Two small forward cameras look out of a drone's white nose. Each needs a dark surround that closes the gap round its lens.

Requirements:
- It is glued into a recess of 13.5 x 10.9 mm, 1.0 mm deep, with corners rounded over 4.6 mm.
- The recess floor has a central hole of 5.8 mm, and a slot 10.6 mm long and 2 mm wide along the longer side.
- The lens barrel is 5.0 mm across, central, and ends 1.5 mm above the floor. Don't touch it, and don't stand in front of it.
- The assembler shouldn't have to check which way round it goes.
- No load; sun and dust.
- Volume: 200,000 a year.

This is a small visible plate with no load, so it is moulded in black PC-ABS, which needs no paint.

The outline is 13.4 x 10.8 mm, which leaves 0.05 mm all round: enough to drop in, too little to show white. The plate is 1.1 mm thick and stands 0.1 mm proud of the nose. A raised octagon, 7.2 mm across its corners and 0.25 mm high, frames the lens. At 1.35 mm in all, it ends below the barrel's front, so it can't cut into the view.

The bore is 5.5 mm, a clearance of 0.25 mm round the barrel. The shape is the same after half a turn, so either way round is right. The back is flat, and a gate mark there, beside the bore, falls into the recess's slot both ways round.

CAD program (build123d, mm):

```python
"""Camera bezel."""

import math
from build123d import *

BEZEL = (13.4, 10.8)
BEZEL_T = 1.1


def soft(points, cuts):
    """A closed outline through points whose corners are rounded over the lengths in cuts (0: sharp)."""
    points = [Vector(p) for p in points]
    cuts = cuts if isinstance(cuts, (list, tuple)) else [cuts] * len(points)
    ends = []
    for k, (p, cut) in enumerate(zip(points, cuts)):
        ways = points[k - 1] - p, points[(k + 1) % len(points)] - p
        ends.append([p + w.normalized() * min(cut, 0.47 * w.length) for w in ways])
    edges = []
    for k, (p, cut) in enumerate(zip(points, cuts)):
        if cut:
            edges.append(Edge.make_bezier(ends[k][0], p, ends[k][1]))
        edges.append(Edge.make_line(ends[k][1], ends[(k + 1) % len(points)][0]))
    return Wire(edges)


def inset(points, by):
    """The corners of a polygon whose sides are moved in by so much (one number, or one for each side)."""
    count = len(points)
    by = by if isinstance(by, list) else [by] * count
    sense = math.copysign(1, sum(a[0] * b[1] - a[1] * b[0] for a, b in zip(points, points[1:] + points[:1])))
    normals = [Vector(a[1] - b[1], b[0] - a[0]).normalized() * sense for a, b in zip(points, points[1:] + points[:1])]
    out = []
    for k, p in enumerate(points):
        m, n, u, v = normals[k - 1], normals[k], by[k - 1], by[k]
        sine = m.cross(n).Z
        even = (m + n) * ((u + v) / 2 / (1 + m.dot(n)))
        odd = Vector(m.Y + n.Y, -m.X - n.X) * ((u - v) / 2 * sine / max(sine * sine, 0.3))
        out.append((p[0] + even.X + odd.X, p[1] + even.Y + odd.Y))
    return out


def lift(axis, at, p):
    return {"x": (at, p[0], p[1]), "y": (p[0], at, p[1]), "z": (p[0], p[1], at)}[axis]


def prism(axis, points, start, end, cut=0, draft=0.0):
    """A polygon drawn out along an axis; with draft it narrows from start to end."""
    points = list(points)
    if not draft:
        return Solid.extrude(Face(soft([lift(axis, start, p) for p in points], cut)), lift(axis, end - start, (0, 0)))
    narrow = inset(points, abs(end - start) * math.tan(math.radians(draft)))
    return Solid.make_loft([soft([lift(axis, at, p) for p in ring], cut) for at, ring in ((start, points), (end, narrow))], True)


def oblong(u0, u1, v0, v1):
    return [(u0, v0), (u1, v0), (u1, v1), (u0, v1)]


def peg(axis, at, d, start, end, draft=0.0):
    """A round boss or hole along an axis, d across at its start; with draft it narrows toward its end."""
    plane = Plane(lift(axis, start, at), z_dir=lift(axis, end - start, (0, 0)))
    length = abs(end - start)
    if draft:
        return Solid.make_cone(d / 2, d / 2 - length * math.tan(math.radians(draft)), length, plane)
    return Solid.make_cylinder(d / 2, length, plane)


def bezel_outline(play=0.0):
    return inset(oblong(-BEZEL[0] / 2, BEZEL[0] / 2, -BEZEL[1] / 2, BEZEL[1] / 2), -play)


with BuildPart() as bezel:
    add(prism("z", bezel_outline(), 0, BEZEL_T, 4.6))
    with BuildSketch(Plane.XY.offset(BEZEL_T)):
        RegularPolygon(3.6, 8)
    extrude(amount=0.25)
    add(peg("z", (0, 0), 5.5, -1, 2), mode=Mode.SUBTRACT)

result = bezel.part
```
